Between a steering bearing and the fixed plate above it we need a spacer that centres one to the other. The steered drive wheel of a pallet carrier hangs below.

Heights count from the top of the bearing's inner ring, on the steering axis. That ring has a 115 mm bore and twelve M8 threads on a 139 mm circle. Everything beyond 178 mm diameter turns. The plate above has a 115 mm hole and matching 9 mm holes. A gear turns with the outer ring; its bore is 190 mm and its top is at 17 mm. Keep the plate at least 3 mm above it, but no higher than 25 mm, or the steering pinion loses mesh.

Motor leads pass up the middle and need 90 mm.

Loads: 9 kN upward from the wheel, and 2.5 kN m of tilt in a skid. Twenty a year.

The spacer has to locate two 115 mm bores on one axis, set a height and leave the middle open for leads. A ring turned from thick C45 tube does all three.

A spigot 5 mm long at each end enters a bore with 0.15 mm of play, close enough for the gear mesh and loose enough to assemble by hand. Chamfers lead them in.

The body is 22 mm high, which puts the plate 5 mm above the turning gear and below the 25 mm limit. At 160 mm across it covers the screw circle and stays 9 mm inside everything that turns. The 100 mm bore passes the leads, and its edges are bevelled so they don't chafe.

Twelve 9 mm holes let long M8 screws clamp plate, spacer and ring together. In a skid the most loaded screw sees 4 x 2,500 N m / (12 x 0.139 m) = 6 kN, well within the preload of an M8 of class 8.8.

The part in FreeCAD (millimetres):

```python
"""Steering seat. Its two spigots centre the slewing ring under the drive plate."""

import math
import FreeCAD as App
import Part
from FreeCAD import Vector

Z = Vector(0, 0, 1)


def polar(radius, angle):
    return radius * math.cos(math.radians(angle)), radius * math.sin(math.radians(angle))


def ring(circle, count, z, start=0):
    return [Vector(*polar(circle / 2, start + k * 360 / count), z) for k in range(count)]


CLEAR = {3: 3.4, 4: 4.5, 5: 5.5, 6: 6.6, 8: 9, 10: 11, 12: 13.5}
PILOT_PLAY = 0.15
SLEW_BORE = 115
SLEW_IN = 139
SLEW_BOLTS = 12
SEAT_D = 160
SEAT_H = 22
SEAT_BORE = 100
SEAT_SPIGOT = 5


def holes(points, way, d, depth):
    """Cutters for through holes from points on the face that looks along way."""
    return [Part.makeCylinder(d / 2, depth + 2, p + way, -way) for p in points]


def turn(outline):
    """Revolves an outline of (diameter, z) about the z axis."""
    points = [Vector(d / 2, 0, z) for d, z in outline]
    half = Part.Face(Part.makePolygon(points + points[:1]))
    return half.revolve(Vector(0, 0, 0), Z, 360)


spigot, top = SLEW_BORE - PILOT_PLAY, SEAT_H + SEAT_SPIGOT
seat = turn([
    (SEAT_BORE, 2 - SEAT_SPIGOT), (SEAT_BORE + 4, -SEAT_SPIGOT), (spigot - 2, -SEAT_SPIGOT), (spigot, 1 - SEAT_SPIGOT), (spigot, 0), (SEAT_D, 0),
    (SEAT_D, SEAT_H), (spigot, SEAT_H), (spigot, top - 1), (spigot - 2, top), (SEAT_BORE + 4, top), (SEAT_BORE, top - 2),
])
seat = seat.cut(holes(ring(SLEW_IN, SLEW_BOLTS, SEAT_H, 15), Z, CLEAR[8], SEAT_H))

result = seat
Part.show(result)
```
